A survey drone carries its electronics above this deck and its 2.5 kg camera pod below it, which pulls 75 N at 3 g. From the aircraft's centre, in mm, four M3 posts hold it at (-27, ±85) and (82, ±85). Eight rubber dampers with 9 mm necks sit on an 88 mm radius about (30, 0), the first at 22.5°, and need a 1.5 mm panel. Two M4 catch bolts come from below at (30, ±88), and M3 shell screws at (-138, ±46), (-60, ±93) and (145, ±38). A power board stands on M3 spacers at (48, ±56) and (142, ±56). Two stiffening angles take 3 mm rivets at x = -38.5 and 15.5, y = ±20, ±52 and ±84. A 12 mm grommet goes at (30, 0). The tub round it is 202 mm wide and runs from x = -146 to 153. 100 a year.

So many holes in one plane call for a flat laser-cut sheet. It is 6061-T6, 1.5 mm thick because the dampers button into that thickness. The sheet alone would be springy, and the riveted angles give it stiffness across.

The outline is 196 mm wide and 293 mm long, with its corners cut off, and leaves 3 mm to the tub all round. Screws that come from below can't be met by a hand with a nut once the electronics are in. The shell and catch positions therefore have 4.2 and 5.4 mm holes for pressed-in nuts. Posts and spacers get plain 3.4 mm holes.

Four windows take out weight: two mostly under the power board, which stands clear of them on its spacers, and two ahead of the front angle. Their corners are rounded to 6 mm, so that cracks don't start there.

The model, in CadQuery:

```python
"""Equipment deck."""

import math
import cadquery as cq

CLEAR = {3: 3.4, 4: 4.5, 5: 5.5}  # clearance holes
CLINCH_HOLE = {3: 4.2, 4: 5.4}
SMALL_GROMMET = 12
DECK_T = 1.5
DECK_OUTLINE = [(150, 66), (90, 98), (-98, 98), (-143, 66)]
DECK_WINDOWS = [[(56, 8), (100, 8), (100, 66), (56, 66)], [(-84, 46), (-52, 46), (-52, 76), (-84, 76)]]
DECK_POSTS = [(-27, 85), (82, 85)]
BELLY_SCREWS = [(-138, 46), (-60, 93), (145, 38)]  # they clamp belly and guard to the deck
RIB_X = (-44, 21)
RIVET_HOLE = 3.1
RIVET_X = 5.5
RIVET_Y = (20, 52, 84)
POWER_X = 95
POWER_SCREWS = (94, 112)
POD_X = 30
DAMPER_R = 88
DAMPERS = 8
DAMPER_NECK = 9


def sin(angle):
    return math.sin(math.radians(angle))


def cos(angle):
    return math.cos(math.radians(angle))


def turned_by(point, angle):
    return (point[0] * cos(angle) - point[1] * sin(angle), point[0] * sin(angle) + point[1] * cos(angle))


def both_sides(points):
    """The points, then their mirror images across y = 0 on the way back."""
    return [*points, *((x, -y) for x, y in reversed(points))]


def on_circle(d, count=4, start=45):
    return [turned_by((d / 2, 0), start + 360 * k / count) for k in range(count)]


def corners(size, x=0):
    return both_sides([(x - size[0] / 2, size[1] / 2), (x + size[0] / 2, size[1] / 2)])


def outline(points, radius, thick):
    return cq.Workplane("XY").polyline(points).close().extrude(thick).edges("|Z").fillet(radius)


DAMPER_AT = [(POD_X + x, y) for x, y in on_circle(2 * DAMPER_R, DAMPERS, 180 / DAMPERS)]
CATCH_AT = both_sides([(POD_X, DAMPER_R)])
POWER_HOLES = corners(POWER_SCREWS, POWER_X)


def drilled(part, holes, thick):
    """A flat piece from z = 0 up; holes are {diameter: places}."""
    for d, places in holes.items():
        part = part.cut(cq.Workplane("XY").pushPoints(places).circle(d / 2).extrude(thick))
    return part


def pierced(edge, radius, windows, window_r, thick):
    """A plate with its lightening windows, both given for one side."""
    part = outline(both_sides(edge), radius, thick)
    for window in windows:
        opening = outline(window, window_r, thick)
        part = part.cut(opening).cut(opening.mirror("XZ"))
    return part


RIB_HOLES = both_sides([(RIVET_X, y) for y in RIVET_Y])
RIB_RIVETS = [(back + way_in * x, y) for back, way_in in zip(RIB_X, (1, -1)) for x, y in RIB_HOLES]

holes = {
    DAMPER_NECK: DAMPER_AT,
    CLINCH_HOLE[4]: CATCH_AT,
    CLINCH_HOLE[3]: both_sides(BELLY_SCREWS),
    CLEAR[3]: both_sides(DECK_POSTS) + POWER_HOLES,
    RIVET_HOLE: RIB_RIVETS,
    SMALL_GROMMET: [(POD_X, 0)],
}

result = drilled(pierced(DECK_OUTLINE, 10, DECK_WINDOWS, 6, DECK_T), holes, DECK_T)
```
